Design a two-bladed propeller that turns anticlockwise, seen from above, directly on a drone's motor. It has to lift 2.6 N at 7,000 rpm and about 4.3 N at 9,000 rpm. The next motor's axis is 208 mm away and turns a propeller of equal size, so the tips must stay clear. The motor offers a 12 mm seat with a 5 mm spigot, 4 mm high; an M4 thread follows from 5.6 to 12.5 mm above the seat, for a 0.8 mm washer and a locknut 5 mm high. Crews break propellers, and beyond spares the aircraft alone take 1,000 of this hand a year.

A thin, twisted blade in these numbers is a case for injection moulding. Glass-filled PA6 is stiff enough to keep its pitch and tough enough for grass.

The diameter is 200 mm, which leaves 7.6 mm between passing tips. The hub is 13 mm wide and 6 mm high: washer and nut then end 11.8 mm above the seat, within the thread. The 5.1 mm bore is drilled after moulding, so it is true to the spigot.

Seen from above, the blade is widest, 22 mm, at 60 mm radius. Its angle falls from 24° at 30 mm to 9° at the tip, because the tip moves faster. From 20 mm outward the section is an aerofoil with 4.5% camber. Thickness runs from 3.4 mm near the hub to 1.5 mm at the tip, and the trailing edge is 0.6 mm, so that the mould fills. At full thrust each blade's 2.1 N bends the root with about 10 MPa. At those 9,000 rpm the blade's own 3.5 g also pull on it with about 160 N, which adds 6 MPa on 28 mm². The sum of 16 MPa is far below the 100 MPa or so at which moist glass-filled PA6 breaks.

The model, in CadQuery:

```python
"""Anticlockwise propeller."""

import math
import cadquery as cq

SPIGOT_D = 5
HUB_D, HUB_H, BLADE_Z = 13, 6, 3
BLADE = [(0, 4.5, -4.5, 0, 3.6), (10, 5.5, -5, 13, 3.4), (20, 6.5, -7.5, 22, 2.8), (30, 8, -10, 24, 2.4), (40, 9, -11.5, 21, 2.2), (50, 9.3, -12.5, 18, 2.1),
         (60, 9.5, -12.5, 16, 2), (70, 9.3, -12, 14, 1.9), (80, 8.5, -11, 12, 1.8), (90, 7, -9, 11, 1.7), (100, 4.5, -6.5, 9, 1.5)]  # the tips are thick enough to fill
CAMBER, TAIL_TAPER, AEROFOIL_FROM = 0.045, 0.85, 20  # share of the chord; how far the section thins toward the trailing edge; radius at which the root has become an aerofoil
TAIL_LAND = 0.6  # the trailing edge is as thin as the mould fills


def sin(degrees):
    return math.sin(math.radians(degrees))


def cos(degrees):
    return math.cos(math.radians(degrees))


def blade_sections(spin):
    """Upper and lower edge of each section from tip to tip: a cambered aerofoil with a round nose and a thin tail, where the mould parts in a slight crease."""
    rows = [(-r, -trail, -lead, -angle, thick) for r, lead, trail, angle, thick in BLADE[:0:-1]] + BLADE
    turns, land, sections = range(0, 181, 15), TAIL_LAND / 2, []
    for x, high, low, angle, thick in rows:
        share = max(-1, min(1, x / AEROFOIL_FROM))
        drop = [sin(turn) * (1 + TAIL_TAPER * share * cos(turn)) for turn in turns]
        edges = []
        for face in (1, -1):
            points = []
            for turn, depth in zip(turns, drop):
                y = (high + low) / 2 + (high - low) / 2 * cos(turn)
                inside = max(0, min(high - y, y - low, land))
                half = math.sqrt(inside * (2 * land - inside)) * (2 - share * cos(turn)) / 3 + (thick - land) / 2 * depth / max(drop)
                camber = CAMBER * (high - low) * sin(turn) ** 2 * abs(share)
                points.append(cq.Vector(x, spin * y, BLADE_Z + y * sin(angle) / cos(angle) + camber + face * half))
            ends = [cq.Vector(0, -spin * land / 4, 1.3 * (b - a).z) for a, b in (points[:2], points[-2:])]
            edges.append(cq.Edge.makeSpline(points, tangents=ends, parameters=list(range(len(points))), scale=False))
        sections.append(edges)
    return sections


spin = 1

blades = cq.Solid.makeLoft([cq.Wire.assembleEdges(edges) for edges in blade_sections(spin)])
bore = cq.Workplane("XY").circle(SPIGOT_D / 2 + 0.05).extrude(HUB_H)

result = (
    cq.Workplane("XY")
    .circle(HUB_D / 2)
    .extrude(HUB_H)
    .union(cq.Workplane(obj=blades))
    .cut(bore)
)
```
